Behind the driver's seat stand two steel posts, 25.4 mm square, with centres 300 mm apart. They lean back 15 degrees and their tops are cut square. We need the piece that ties their tops together and carries the head pad's bracket.

Measure from the posts' tops, along their lean. The seat's back sheet lies on the posts' front faces and reaches 30 mm above the tops, so nothing may stand forward of those faces. The sheet is 450 mm wide; stay within that. The bracket, 80 mm wide, is joined to the rear at mid-span, flush with the posts' rear faces. In a jolt the helmet pushes back with 500 N, about 180 mm above your piece. It lives outdoors. One a year.

This is a beam that is bent and twisted at once, so a closed tube suits it better than flat bar or angle. I take 25.4 mm square S235 tube with a 5 mm wall, sawn square at both ends and welded across the posts' tops. Being as deep as the posts, it lies flush front and rear: the back sheet stays flat, and the bracket lies flat against its rear.

Its length is 325.4 mm, the distance over the posts' outer faces.

The 500 N push at mid-span gives at most 500 x 300 / 4 = 37.5 N m of bending, or 18 MPa. The pad's height adds 500 x 0.182 = 91 N m of twist, half to each post, which is 11 MPa of shear. Both are low for this steel. The ends stay open, so the tube needs no vent for welding, and there are no holes.

The model, in build123d:

```python
"""Seat bar. x runs along the tube's axis from its left end, z up along the posts' lean; the posts' tops are at z = -12.7."""

import math
from collections import namedtuple
from build123d import *

Box_ = namedtuple("Box_", "w h wall r")
Tube = namedtuple("Tube", "d wall")
RIB_BOX = Box_(25.4, 25.4, 5, 5.5)
SEAT_POST_Y = 150
Bar = namedtuple("Bar", "section length holes mitres", defaults=((), (0, 0)))


def tan(degrees):
    return math.tan(math.radians(degrees))


def rod(a, b, d, mode=Mode.ADD):
    """A round boss from a to b."""
    a, b = Vector(a), Vector(b)
    add(Solid.make_cylinder(d / 2, (b - a).length, Plane(a, z_dir=b - a)), mode=mode)


def drill(d, places, along, depth):
    """Holes into the open part."""
    for at in places:
        rod(at, Vector(at) + Vector(along) * depth, d, Mode.SUBTRACT)


def section_of(stock):
    with BuildSketch() as sketch:
        if isinstance(stock, Tube):
            Circle(stock.d / 2)
            Circle(stock.d / 2 - stock.wall, mode=Mode.SUBTRACT)
        else:
            RectangleRounded(stock.w, stock.h, stock.r)
            RectangleRounded(stock.w - 2 * stock.wall, stock.h - 2 * stock.wall, stock.r - stock.wall, mode=Mode.SUBTRACT)
    return sketch.sketch


SEAT_BAR = Bar(RIB_BOX, 2 * SEAT_POST_Y + RIB_BOX.w)
bar = SEAT_BAR

with BuildPart() as part:
    extrude(Plane.YZ.offset(-100) * section_of(bar.section), amount=bar.length + 200)
    for x, mitre, keep in zip((0, bar.length), bar.mitres, (Keep.TOP, Keep.BOTTOM)):
        split(bisect_by=Plane((x, 0, 0), z_dir=(1, -tan(mitre), 0)), keep=keep)
    for hole in bar.holes:
        drill(hole.d, [hole.at], hole.along, hole.depth)

result = part.part
```
